A hand crank turns this screw to shut a milling vise, and its thrust of 21.7 kN goes into a needle bearing with a 12 mm bore and 26 mm washers. Take the bearing's front face as zero, positive toward the nut. A 12 mm bush lies from −15.6 to −7.6 mm, and a 12 mm bore collar from −28.1 to −16.6 mm, locked by a 4 mm grub screw at its middle; its position must be adjustable to set the end play. Beyond it a socket with a 10.1 mm hexagon, 18 mm deep, brings 25.2 N m. The nut, Tr14 × 2 left-hand, is 72 mm long with a plain 15 mm bore in its rear 23.5 mm; its rear travels from 4.5 to 84.5 mm, and it must not run past the stop at 4.5 mm. Space ends at 180 mm. The thread is oiled but meets fluid and chips. Yearly need: 3,000.

The screw is turned from 42CrMo4 bar at 30 HRC and blackened. A shoulder, 20 mm in diameter and 4.5 mm thick, presses on the bearing with one face and stops the nut with the other.

Next comes a plain shank of 11.4 mm, thinner than the thread's root, so the thread can run out into it. It is the most loaded section: 21.7 kN / 102 mm² = 213 MPa, with 87 MPa of shear, gives 260 MPa combined. The thread runs from 28 to 158 mm, just past the nut's front at 156.5 mm.

The journal is 11.95 mm and runs with 0.05 mm of play. Its groove is 5 mm wide for a 4 mm grub screw, so the collar can be shifted to set the end play before it is locked.

The hex is 10 mm across flats and 17.5 mm long, with a tapered end to find the socket. Centre holes in both ends support the bar for turning.

The part in FreeCAD (millimetres):

```python
"""Lead screw."""

import FreeCAD as App
import Part
from FreeCAD import Vector
from math import cos, radians, sin, tan

PLAY = 0.05
EDGE = 0.5
COLLAR_SEAT_X = -98
THRUST_SEAT_X = -89
THREAD_D, PITCH, FLANK, CREST_GAP, BACKLASH = 14, 2, 15, 0.25, 0.1
SHOULDER_D, SHOULDER_L, SHANK_D, THREAD_X, SCREW_L = 20, 4.5, 11.4, 28, 158
JOURNAL_D, HEX_AF, HEX_L, HEX_LEAD, CENTRE_L = 12, 10, 17.5, 1.2, 2.5
GROOVE_D, GROOVE_W, GROOVE_RAMP = 11, 5, 1
CAGE_T = 2
RACE_T = 2.75
COLLAR_L = 11.5
END_PLAY = 0.1
PITCH_R = THREAD_D / 2 - PITCH / 4
SCREW_X = THRUST_SEAT_X + CAGE_T + 2 * RACE_T
COLLAR_X = COLLAR_SEAT_X - END_PLAY - COLLAR_L
HEX_X = COLLAR_X - SCREW_X
GROOVE_X = HEX_X + COLLAR_L / 2


def groove_width(r, width, way=-1):
    """A thread groove's width at its root (way -1) or mouth (1), from that at the pitch radius."""
    return width + way * 2 * abs(r - PITCH_R) * tan(radians(FLANK))


def thread_grooves(root_r, open_r, width, start, turns):
    """Turns of a left-hand trapezoidal groove about X."""
    root, mouth = groove_width(root_r, width) / 2, groove_width(open_r, width, 1) / 2
    helix = Part.Wire(Part.makeHelix(PITCH, PITCH, PITCH_R, 0, True).Edges)
    points = [Vector(root_r, 0, -root), Vector(open_r, 0, -mouth), Vector(open_r, 0, mouth), Vector(root_r, 0, root)]
    profile = Part.makePolygon(points + points[:1])
    turn = helix.makePipeShell([profile], True, True)
    turn.Placement = App.Placement(Vector(start, 0, 0), App.Rotation(Vector(1, 1, 1), 120))
    return [turn.translated(Vector(k * PITCH, 0, 0)) for k in range(turns)]


def screw_outline():
    """(x, diameter) along the lead screw, from its hex to its tip."""
    journal, end = JOURNAL_D - PLAY, HEX_X - HEX_L
    groove = GROOVE_X - GROOVE_W / 2, GROOVE_X + GROOVE_W / 2
    ramp = (THREAD_D - SHANK_D) / 2
    return [(end, journal - 2 * HEX_LEAD), (end + HEX_LEAD, journal),
            (groove[0] - GROOVE_RAMP, journal), (groove[0], GROOVE_D), (groove[1], GROOVE_D), (groove[1] + GROOVE_RAMP, journal), (0, journal),
            (0, SHOULDER_D), (SHOULDER_L - EDGE, SHOULDER_D), (SHOULDER_L, SHOULDER_D - 2 * EDGE), (SHOULDER_L, THREAD_D), (SHOULDER_L + ramp, SHANK_D),
            (THREAD_X - ramp, SHANK_D), (THREAD_X, THREAD_D), (SCREW_L - ramp, THREAD_D), (SCREW_L, SHANK_D)]


end, mouth = HEX_X - HEX_L, CENTRE_L * tan(radians(30))
outline = [Vector(end, mouth, 0), Vector(end + CENTRE_L, 0, 0), Vector(SCREW_L - CENTRE_L, 0, 0), Vector(SCREW_L, mouth, 0)]
outline += [Vector(x, d / 2, 0) for x, d in screw_outline()[::-1]]
screw = Part.Face(Part.makePolygon(outline + outline[:1])).revolve(Vector(0, 0, 0), Vector(1, 0, 0), 360)

hex_r = HEX_AF / 2 / cos(radians(30))
corners = [Vector(end, hex_r * cos(radians(a)), hex_r * sin(radians(a))) for a in range(30, 390, 60)]
hexagon = Part.Face(Part.makePolygon(corners + corners[:1])).extrude(Vector(HEX_L, 0, 0))
hex_cutter = Part.makeCylinder(JOURNAL_D, HEX_L, Vector(end, 0, 0), Vector(1, 0, 0)).cut(hexagon)
screw = screw.cut(hex_cutter)

first, last = THREAD_X // PITCH - 1, SCREW_L // PITCH + 1
grooves = thread_grooves((THREAD_D - PITCH) / 2 - CREST_GAP, THREAD_D / 2 + 0.2, PITCH / 2 + BACKLASH, first * PITCH, last - first)

result = screw.cut(grooves)
Part.show(result)
```
